A small wooden robot rests at the back on a little wheel. This part reaches out from the rear plate to carry it. Datum: the plate's rear face (x = 0, backwards) and the body's lower edge (z = 0).

- The plate is 3 thick, with a slot 6.91 high and 3.2 wide centred at z = 16.7. A 2.3 mm screw stands 4 out of it at z = 6.7.
- A level brace, 3 thick, crosses at z = 11. It is solid for the first 5 mm, then slotted 3.2 wide to straddle this part.
- The wheel's pin turns at x = 40, z = 4. Its shoulder is 2.3 in diameter and 3.6 long, and needs about 0.6 of end play.
- The floor is 10 below the pin. A door above needs everything over z = 28.
- Upward load at the pin: 9.4 N when a hand presses on the middle of the robot, 30 N at its rear edge.
- 20,000 a year, assembled by children.

The pin's 3.6 shoulder less its play asks for a 3 mm part, and the slot agrees. Plywood cut by laser gives that. The pin's 2.4 hole is drilled, as a laser leaves a slightly tapered, charred wall.

The arm tapers from 25 high at the root to a tip of 4.5 radius, which clears the floor by 5.5. A 7 mm tab enters the plate. A notch 5 deep seats on the brace and keeps the arm square. The screw bites into a second notch, 1.5 wide.

The root is the weak place. An arm whose root ends level with the tab, at z = 20.2, pushes on the brace and pulls on the screw, only about 5 mm apart. At 9.4 N the screw sees 9.4 x 40 / 5 = 75 N, or 5.5 MPa over two flanks of 1.7 x 4 mm, as a 2.3 screw in a 1.5 notch bites only the middle 1.7 of the thickness. Birch plywood shears at about 9 MPa, so this should hold. At 30 N it sees about 240 N and 18 MPa, and pulls out. So the top of the root stands at z = 27, still below the door, and also pushes on the plate above the tab, about 17 mm from the screw. At 30 N the screw then sees 30 x 40 / 17 = 71 N, or 5.2 MPa, and should hold.

The model, in build123d:

```python
"""Tail arm. x runs back from the rear plate, y up."""

import math
from build123d import *

SIDES = (1, -1)  # the tab's two slits, one on each side of its middle
PLY = 3
TAB = 9.5
SLOT_W = 3.2  # takes the thickest sheet
TAB_LEAD_IN = 0.4
SLIT = 0.2
SLIT_DEPTH = 4.5
CLEAR_D = 2.4
NOTCH_W, NOTCH_DEPTH = 1.5, 4.5  # a screw bites into the flanks of a notch in the arm's edge
TAIL_REACH, TAIL_Z, TAIL_TIP_R = 40, 4, 4.5
TAIL_BOTTOM_Z = 2
TAIL_TOP_Z = 27  # the root bears on the plate above the tab, which eases the screw
TAIL_TAB, TAIL_TAB_Z = 7, 16.7
TAIL_SCREW_Z = 6.7
BRACE_Z, BRACE_LAP = 11, 5
FOOT = (Align.CENTER, Align.MIN)


def polar(radius, angle):
    return radius * math.cos(angle), radius * math.sin(angle)


def tangent_point(start, centre, radius, hand):
    """Where a line from start touches a circle, passing it on the right (1) or the left (-1)."""
    dx, dy = start[0] - centre[0], start[1] - centre[1]
    x, y = polar(radius, math.atan2(dy, dx) + hand * math.acos(radius / math.hypot(dx, dy)))
    return centre[0] + x, centre[1] + y


def add_tabs(places, length=TAB, slit=SLIT_DEPTH):
    """Tabs on the open sketch, each standing out along the y of its place."""
    with BuildSketch(mode=Mode.PRIVATE) as tab:
        Rectangle(length, PLY, align=FOOT)
        fillet(tab.vertices().group_by(Axis.Y)[-1], TAB_LEAD_IN)
    with Locations(*places):
        add(tab.sketch)
        if slit:
            with Locations(*[(side * length / 4, PLY - slit) for side in SIDES]):
                Rectangle(SLIT, slit, align=FOOT, mode=Mode.SUBTRACT)


def cut_screw_notch(outline, x, y):
    """A notch with a rounded mouth, in an upright edge of the open sketch."""
    with Locations((x, y)):
        Rectangle(2 * NOTCH_DEPTH, NOTCH_W, mode=Mode.SUBTRACT)
    fillet(outline.vertices().sort_by_distance((x, y, 0))[:2], TAB_LEAD_IN)


with BuildPart() as arm:
    with BuildSketch() as outline:
        with BuildLine():
            tip = CenterArc((TAIL_REACH, TAIL_Z), TAIL_TIP_R, 0, 360, mode=Mode.PRIVATE)
            upper = Line((0, TAIL_TOP_Z), tangent_point((0, TAIL_TOP_Z), (TAIL_REACH, TAIL_Z), TAIL_TIP_R, -1))
            lower = Line((0, TAIL_BOTTOM_Z), tangent_point((0, TAIL_BOTTOM_Z), (TAIL_REACH, TAIL_Z), TAIL_TIP_R, 1))
            ThreePointArc(upper @ 1, tip @ 0, lower @ 1)
            Line(lower @ 0, upper @ 0)
        make_face()
        add_tabs([Location((0, TAIL_TAB_Z), 90)], TAIL_TAB, slit=PLY)
        with Locations((0, BRACE_Z)):
            Rectangle(2 * BRACE_LAP, SLOT_W, mode=Mode.SUBTRACT)
        cut_screw_notch(outline, 0, TAIL_SCREW_Z)
        with Locations((TAIL_REACH, TAIL_Z)):
            Circle(CLEAR_D / 2, mode=Mode.SUBTRACT)
    extrude(amount=PLY)

result = arm.part
```
